The muffler on our mower's diesel stands on the exhaust flange and needs a second support at its front end, from the cylinder head. The muffler weighs 6.8 kg and shakes with the engine; reckon with 5 g.

Datum is the cylinder head's tapped hole nearest the muffler. The second hole in the head is 48 further in, at the same height. The lug under the can has two holes, 140 and 184 outward and 71 up. All four are M8, and both faces lie in one plane, square to the crankshaft.

The exhaust flange is 165 mm behind that plane. The can gets some 400 K hotter than when it was fitted, so it grows along the crankshaft by about 0.8 mm. That must not strain the flange. One per machine, 150 a year.

The stay has to be stiff up, down and sideways, but soft along the crankshaft. A flat plate lying in the plane of the four holes does both, and since both faces are level it needs no bend. It is laser-cut from 5 mm S235.

The outline wraps the four holes with a 15 mm radius, which leaves a band about 46 wide. In its own plane that is far stiffer than 330 N of shaking needs.

Across its thickness it works as a leaf spring about 157 long between the bolt pairs. The 0.8 mm of growth bends it with about 250 N and 100 MPa. At 10 mm thick the force would be eight times as high, about 2 kN, and the flange would take it. The holes are 9 mm for the M8 bolts, which lets the stay settle before they are tightened.

CAD program (build123d, mm):

```python
"""Muffler stay. From the cylinder head's front to the can; it gives along x as the can grows.

x runs forward from the plane of the two faces, y to the left from the crankshaft, z up from the ground.
The datum hole is at y = -78, z = 755, and outward is -y."""

import math
from build123d import *

SIDES = RIGHT, LEFT = (-1, 1)
CLEAR = {4: 4.5, 5: 5.5, 6: 6.6, 8: 9, 10: 11, 12: 13.5, 16: 17.5, 24: 26}  # ISO 273, medium
MUFFLER = (-240, 925)
MUFFLER_STAY_T = 5
HEAD_STAY_BOLTS = [(-78, 755), (-30, 755)]
CAN_STAY_BOLTS = [(MUFFLER[0] + s * 22, 826) for s in SIDES]


def polar(radius, angle, centre=(0, 0)):
    return (centre[0] + radius * math.cos(math.radians(angle)), centre[1] + radius * math.sin(math.radians(angle)))


def bearing_of(a, b):
    return math.degrees(math.atan2(b[1] - a[1], b[0] - a[0]))


def tangents(circles):
    """Where a band that runs anticlockwise round circles (x, y, radius) leaves each, as an angle."""
    return [bearing_of(a, b) - math.degrees(math.acos((a[2] - b[2]) / math.dist(a[:2], b[:2]))) for a, b in zip(circles, circles[1:] + circles[:1])]


def band(circles, grow=0):
    """The closed path of that band."""
    leaves, edges = tangents(circles), []
    for k, (c, following) in enumerate(zip(circles, circles[1:] + circles[:1])):
        start, end = leaves[k - 1], leaves[k - 1] + (leaves[k] - leaves[k - 1]) % 360
        edges.append(Edge.make_three_point_arc(*(polar(c[2] + grow, a, c) for a in (start, (start + end) / 2, end))))
        edges.append(Edge.make_line(polar(c[2] + grow, end, c), polar(following[2] + grow, end, following)))
    return Wire(edges)


def wrap(*circles, grow=0, mode=Mode.ADD):
    add(Face(band(list(circles), grow)), mode=mode)


def holes(d, *places):
    with Locations(*places):
        Circle(d / 2, mode=Mode.SUBTRACT)


with BuildPart() as stay:
    with BuildSketch(Plane.YZ):
        wrap(*[(*p, 15) for p in (*CAN_STAY_BOLTS[::-1], *HEAD_STAY_BOLTS)])
        holes(CLEAR[8], *HEAD_STAY_BOLTS, *CAN_STAY_BOLTS)
    extrude(amount=MUFFLER_STAY_T)

result = stay.part
```
